We need a small coupling between a steel rotor shaft and a toy quadcopter's propeller. Owners replace propellers; the coupling stays on the shaft for life.

Heights are from the top face of the upper bearing bush, which is 4 mm across in a 5.6 mm tube. The shaft's journal is 1.49 mm. Its last 3.5 mm are thinner, 1.3 mm with knurl crests to 1.4 mm, and end at 6.6 mm. The coupling must stop on the shaft without a gauge, since its underside sets the end play; at rest the rotor's weight lies on the bush.

The propeller's hub is 5.6 mm across at its foot, which is 1.1 mm up. Its inner floor rests at 12.6 mm, and a 1.4 mm screw from above reaches down to 8.8 mm. Propellers of either hand must fit, so the screw cannot be trusted with torque: 4.7 mN m in flight, 13.8 mN m blocked. Lift is 0.5 N. Yearly need: 400,000.

Torque runs in both directions across the range, so the drive needs a positive shape and the screw only resists lift. I mould a round post in acetal, which grips a knurl and slides well on the bush.

The blind bore has two sizes. Its deep part, 1.24 mm, takes the knurl; the rest, 1.46 mm, centres on the journal. The shaft's end stops on the floor 6.6 mm up, which places the underside each time. A collar 5.2 mm across and 0.9 mm thick rests on the bush.

The post is 3.6 mm across at its top, with a flat 1.4 mm from the axis over the upper 4.8 mm. Blocked, the flat's loaded half sees about 7 MPa at its edge. A web 1.1 mm thick separates the shaft's bore from the screw's 1.1 mm pilot. The screw bites over 3.8 mm.

The tool parts under the collar. One pin forms the shaft's bore, the opposite one the screw's.

The model, in build123d:

```python
"""Propeller adapter, upright. Its underside, on the bush's top face, lies at z = 6.8."""

import math
from build123d import *

DRAFT, FINE_DRAFT = 1.0, 0.6  # degrees; the post and its flat have the second, the bores none
SMALL_PILOT_D = 1.1
JOURNAL_BORE = 1.46
KNURL_L = 3.5
KNURL_BORE = 1.24
TUBE_END = 6.8
SHAFT_Z, SHAFT_L = -12.6, 26
ADAPTER_D, ADAPTER_TOP, ADAPTER_FLAT, ADAPTER_FLAT_Z, ADAPTER_WEB, COLLAR_D, COLLAR_T = 3.6, 19.4, 1.4, 14.6, 1.1, 5.2, 0.9
HUB_Z = TUBE_END + COLLAR_T
UP = (Align.CENTER, Align.CENTER, Align.MIN)


def tan(degrees):
    return math.tan(math.radians(degrees))


def outline(corners, z, inset=0.0):
    """A closed wire at height z through corners (x, y, radius), moved inward by inset."""
    points = [Vector(c[0], c[1], z) for c in corners]
    sense = math.copysign(1, sum(a.X * b.Y - b.X * a.Y for a, b in zip(points, points[1:] + points[:1])))
    bends = []
    for k, point in enumerate(points):
        a, b = (point - points[k - 1]).normalized(), (points[(k + 1) % len(points)] - point).normalized()
        turn = math.atan2(a.cross(b).Z, a.dot(b)) * sense
        point += Vector(0, 0, sense).cross(a + b) * (inset / (1 + a.dot(b)))
        r = max(corners[k][2] - math.copysign(1, turn) * inset, 0.2) if len(corners[k]) > 2 else 0
        reach = r * math.tan(abs(turn) / 2)
        bends.append((point - a * reach, point + (b - a).normalized() * (r / math.cos(turn / 2) - r), point + b * reach) if r else (point,))
    edges = []
    for bend, following in zip(bends, bends[1:] + bends[:1]):
        edges += [Edge.make_three_point_arc(*bend)] if len(bend) > 1 else []
        edges.append(Edge.make_line(bend[-1], following[0]))
    return Wire(edges)


def prism(corners, *levels):
    """A solid on that outline through levels (z, inset)."""
    return Solid.make_loft([outline(corners, *level) for level in levels], ruled=True)


def drafted(corners, root, end, draft=DRAFT, inset=0.0):
    """A rib or pocket that has the outline at its end, and grows toward its root."""
    return prism(corners, (root, inset - abs(end - root) * tan(draft)), (end, inset))


def pin(at, d, root, end, draft=DRAFT):
    """A boss or cored hole that is d across at its end, and grows toward its root."""
    height, plane = abs(end - root), Plane((*at, root), z_dir=(0, 0, end - root))
    return Solid.make_cone(d / 2 + height * tan(draft), d / 2, height, plane) if draft else Solid.make_cylinder(d / 2, height, plane)


def oblong(x0, x1, y0, y1, *radius):
    return [(x0, y0, *radius), (x1, y0, *radius), (x1, y1, *radius), (x0, y1, *radius)]


def shaft_seat(floor, mouth):
    """The shaft's blind bore: the journal centres it, the knurl drives it, and the shaft's end stops on its floor."""
    way, step = math.copysign(1, mouth - floor), KNURL_L - 0.5
    grip, pilot, depth = KNURL_BORE / 2, JOURNAL_BORE / 2, abs(mouth - floor)
    section = [(0, 0), (grip, 0), (grip, step), (pilot, step + 0.3), (pilot, depth - 0.3), (pilot + 0.2, depth), (0, depth)]
    return Solid.revolve(Face(Wire.make_polygon([(r, 0, floor + way * z) for r, z in section])), 360, Axis.Z)


def adapter_post(play, top):
    """The round post with a flat that drives the propeller."""
    post = pin((0, 0), ADAPTER_D + 2 * play, HUB_Z, top, FINE_DRAFT)
    return post - drafted(oblong(-3, 3, ADAPTER_FLAT + play, 4), top + 1, ADAPTER_FLAT_Z + 4 * play, FINE_DRAFT).moved(Pos(0, 0.05))


with BuildPart() as adapter:
    with Locations((0, 0, TUBE_END)):
        Cylinder(COLLAR_D / 2, COLLAR_T, align=UP)
    add(adapter_post(0, ADAPTER_TOP))
    add(shaft_seat(SHAFT_Z + SHAFT_L, TUBE_END), mode=Mode.SUBTRACT)
    add(pin((0, 0), SMALL_PILOT_D, ADAPTER_TOP, SHAFT_Z + SHAFT_L + ADAPTER_WEB, 0), mode=Mode.SUBTRACT)

result = adapter.part
```
